- Half of the rear clamp frame of a tethered underwater vehicle. One shape should serve both sides. Four a year.
- Measured from the hull axis, in mm:
  - Hull: groove 111.3 across and 20.6 long between shoulders; a key 4 wide stands 2.5 proud at the bottom.
  - Other half: drawn up by M6 rods 78 above and below, 250 N each, with 18 mm washers 14 from the centre plane.
  - Skid: 60.3 pipe, centred 225 away at 47.5° below level, held by a strap 3.6 x 1.2.
  - Trim weights: up to twelve 28 mm discs on an M6 rod parallel to the hull, 175 out along the same line.
  - Lamp wires: pass along the hull at level and at 47.5° below.
- The tether is tied on here, about 72 from the axis and 55° above level: 95 N aft on each half.
- Hand leaning midway between the frames: 75 N up at the skid. Fresh and sea water.

Tether and leaning hand both load this piece, so the ring is 136 mm across, with over 12 mm of wall round the hull. Shoulders on the hull stop it sliding.

It is printed flat in PETG, 20 mm deep. That depth takes the 18 mm washers, and lying flat puts leg bending along the layers. Rods and strap pass at mid-depth, so one shape can be turned round for the other side.

The leg tapers from 28 to 23 mm. The lower rod's hole runs on through it and leaves about 12.7 mm of depth; with the skid 80 mm further out, the stress is 75 × 80 / (12.7 × 26² / 6) = 4 MPa.

The tether's eye is an 18 mm boss with an 8 mm hole, merged into the ring. A second boss backs the level wire notch. The split leaves 1 mm between halves, so the rods' pull reaches the hull, and the key's notch is 1 mm wider than the key for the same reason. That pull, 250 N a rod, bends the ring beside the lug with 250 × 16 / (20 × 12.35² / 6) = 8 MPa, twice the leg's stress, so the lock nuts get only 0.3 N m over their own drag.

The model, in build123d:

```python
"""Rear frame half."""

import math
from build123d import *

SEAT_D = 111.3
FRAME_KEY_W = 4
FRAME_KEY_SUNK = 1.5
PIPE_D = 60.3
TRIM_AT = 175
LEG_ANGLE, LEG_REACH = 47.5, 225  # below level; from the hull's axis to the skid's
RING_D, CLAMP_GAP = 130, 1  # at the splits of both frames: a bore 0.2 over size takes 0.3 of it
LUG_W, LUG_TOP = 14, 87
ROD_Z = 78
TEARDROP_REACH, TEARDROP_FLAT = 4, 1.4  # the roof of a bolt hole that is printed lying
ARM_REACH = 190
LEG_ROOT = 55
LEG_TIP_W = 23
SADDLE_EDGE_R = 1  # the nozzle lays no sharp point
LEG_TIP = LEG_REACH - math.sqrt(PIPE_D ** 2 - LEG_TIP_W ** 2) / 2
TIE_RISE, TIE_SLOT = 38, (2.4, 5)  # the tunnel through each leg, from the skid's axis
REAR_T = 20
REAR_RING_D = 136
REAR_LEG_ROOT_W = 28
BRIDLE_R, BRIDLE_ANGLE, BRIDLE_EYE_D, BRIDLE_HOLE = 72, 55, 18, 8  # the tether is tied here, so that its plug takes no pull
LEAD_R, LEAD_WAY, LEAD_BOSS_D = 59, 5, 26  # notches for the lamp wires, open to the hull
EDGE = 0.5
CLEAR = {3: 3.4, 3.5: 4, 4: 4.5, 6: 6.6}
STANDING = (Align.CENTER, Align.CENTER, Align.MIN)
HANGING = (Align.CENTER, Align.CENTER, Align.MAX)


def polar(r, angle):
    return r * math.cos(math.radians(angle)), r * math.sin(math.radians(angle))


def across(y):
    """The plane across the hull at y, seen from the front."""
    return Plane.XZ.offset(-y)


def taper(x0, w0, x1, w1):
    """Corners of a bar along x that narrows from w0 to w1."""
    return [(x0, -w0 / 2), (x1, -w1 / 2), (x1, w1 / 2), (x0, w0 / 2)]


LEG = Rot(0, 0, -LEG_ANGLE)


def clamp_outline(ring_d, leg_root_w):
    """A full disc with a lug above and below, and the leg that ends in a saddle on the skid."""
    with BuildSketch() as outline:
        Circle(ring_d / 2)
        Rectangle(2 * LUG_W, 2 * LUG_TOP)
        with Locations(LEG):
            Polygon(*taper(LEG_ROOT, leg_root_w, LEG_TIP, LEG_TIP_W), align=None)
            with Locations((LEG_REACH, 0)):
                Circle(PIPE_D / 2, mode=Mode.SUBTRACT)
        fillet(outline.vertices().sort_by_distance((0, 0, 0))[-2:], SADDLE_EDGE_R)
    return outline.sketch


def clamp_cuts(depth, tie_y):
    """The hull's seat with its lead-ins, the lamp wires' notches, the split, the key's notch, the bolt holes and the tunnel for the skid's tie."""
    with BuildPart() as cuts:
        with Locations(Rot(-90, 0, 0)):
            Cylinder(SEAT_D / 2, depth, align=STANDING)
            Cone(SEAT_D / 2 + EDGE, SEAT_D / 2, EDGE, align=STANDING)
            with Locations((0, 0, depth)):
                Cone(SEAT_D / 2, SEAT_D / 2 + EDGE, EDGE, align=HANGING)
        with BuildSketch(across(depth)):
            for angle in (0, -LEG_ANGLE):
                SlotCenterPoint(polar(LEAD_R - LEAD_WAY, angle), polar(LEAD_R, angle), LEAD_WAY)
        extrude(amount=depth)
        with Locations((CLAMP_GAP / 2, 0, 0)):
            Box(RING_D, depth, 3 * LUG_TOP, align=(Align.MAX, Align.MIN, Align.CENTER))
        # The notch leaves the key as much room as the split has, so that it takes none of the clamp's draw
        Box(FRAME_KEY_W + CLAMP_GAP, depth, SEAT_D / 2 + FRAME_KEY_W - FRAME_KEY_SUNK + EDGE, align=(Align.CENTER, Align.MIN, Align.MAX))
        with BuildSketch(Plane.YZ):  # teardrop holes; the lower one runs on through the leg, for the rod
            with Locations((depth / 2, -ROD_Z), (depth / 2, ROD_Z)):
                Circle(CLEAR[6] / 2)
                Polygon(polar(CLEAR[6] / 2, 135), (-TEARDROP_REACH, TEARDROP_FLAT / 2), (-TEARDROP_REACH, -TEARDROP_FLAT / 2), polar(CLEAR[6] / 2, 225), align=None)
        extrude(amount=ARM_REACH)
        with Locations(Rot(0, LEG_ANGLE, 0) * Pos(LEG_REACH - TIE_RISE, tie_y, 0)):
            Box(*TIE_SLOT, 2 * LEG_TIP_W, align=(Align.MAX, Align.CENTER, Align.CENTER))
    return cuts.part


with BuildPart() as frame:
    with BuildSketch(across(REAR_T)):
        add(clamp_outline(REAR_RING_D, REAR_LEG_ROOT_W))
        with Locations(polar(BRIDLE_R, BRIDLE_ANGLE)):
            Circle(BRIDLE_EYE_D / 2)
            Circle(BRIDLE_HOLE / 2, mode=Mode.SUBTRACT)
        with Locations((LEAD_R, 0)):
            Circle(LEAD_BOSS_D / 2)
        with Locations(polar(TRIM_AT, -LEG_ANGLE)):
            Circle(CLEAR[6] / 2, mode=Mode.SUBTRACT)
    extrude(amount=REAR_T)
    add(clamp_cuts(REAR_T, REAR_T / 2), mode=Mode.SUBTRACT)

result = frame.part
```
